Please design the bar that closes the top of a transformer core. Measure from the middle of the joint face.

Below it stand three legs, all 57 mm deep: the centre one 31.75 mm wide, the outer ones 15.875 mm wide with their outer sides at ±47.6 mm. The centre leg's flux, 1.41 T at peak, divides and returns through the outer legs. The bar is welded to the outer legs along both sides, with no bead beyond ±47.6 mm. Punching the legs leaves strips of 95.25 x 15.875 mm that we would like to use. A plastic terminal block lies against each end of the 57 mm stack; two No. 8 screws (4.17 mm), 79.4 mm apart and 7.9 mm above the joint, pass through everything. We make 20,000 cores a year.

Each half of the bar carries half the centre leg's flux, the same as an outer leg, so it needs the same 15.875 mm of height. That is just what the leftover strip offers. The sheet is therefore the strip itself, 95.25 x 15.875 mm in 0.5 mm M400-50A, stamped and interlocked to a 57 mm stack. The steel costs nothing extra.

The two screw holes are 5 mm, giving the 4.17 mm screws 0.8 mm of play over the stacked sheets. They lie in the corners above the outer legs, where the flux turns and the outer part of the sheet carries least.

At the foot of each side a notch, 3.5 mm high and 0.5 mm deep, holds the upper half of the weld bead within the core's width. The program draws the bar as welded, with the bead filling the notch out to ±47.6 mm at the joint. A sheet stamped to that outline would have no room for the bead there, and the bead would stand about 0.5 mm proud. The die must cut the notch empty, its full 0.5 mm deep right down to the joint.

The part in CadQuery (millimetres):

```python
"""I stack, drawn as welded: the arc at the foot of each side is the bead's surface, not the stamped notch."""

import math

import cadquery as cq

UNIT = 25.4 * 5 / 8
CORE_W = 6 * UNIT
STACK = 57
CORE_HOLE, BOLT_SPAN = 5, 5 * UNIT
SEAM_BEAD = 7
BEAD_CROWN = 0.5

radius = SEAM_BEAD ** 2 / (8 * BEAD_CROWN) + BEAD_CROWN / 2
edge = CORE_W / 2
arc_mid = (edge - radius + math.sqrt(radius ** 2 - (SEAM_BEAD / 4) ** 2), SEAM_BEAD / 4)

stack = (
    cq.Workplane("YZ")
    .moveTo(0, 0)
    .lineTo(edge, 0)
    .threePointArc(arc_mid, (edge - BEAD_CROWN, SEAM_BEAD / 2))
    .lineTo(edge, SEAM_BEAD / 2)
    .lineTo(edge, UNIT)
    .lineTo(0, UNIT)
    .mirrorY()
    .extrude(STACK / 2, both=True)
)

result = (
    stack.faces(">X")
    .workplane(origin=(0, 0, UNIT / 2))
    .rarray(BOLT_SPAN, 1, 2, 1)
    .hole(CORE_HOLE)
)
```
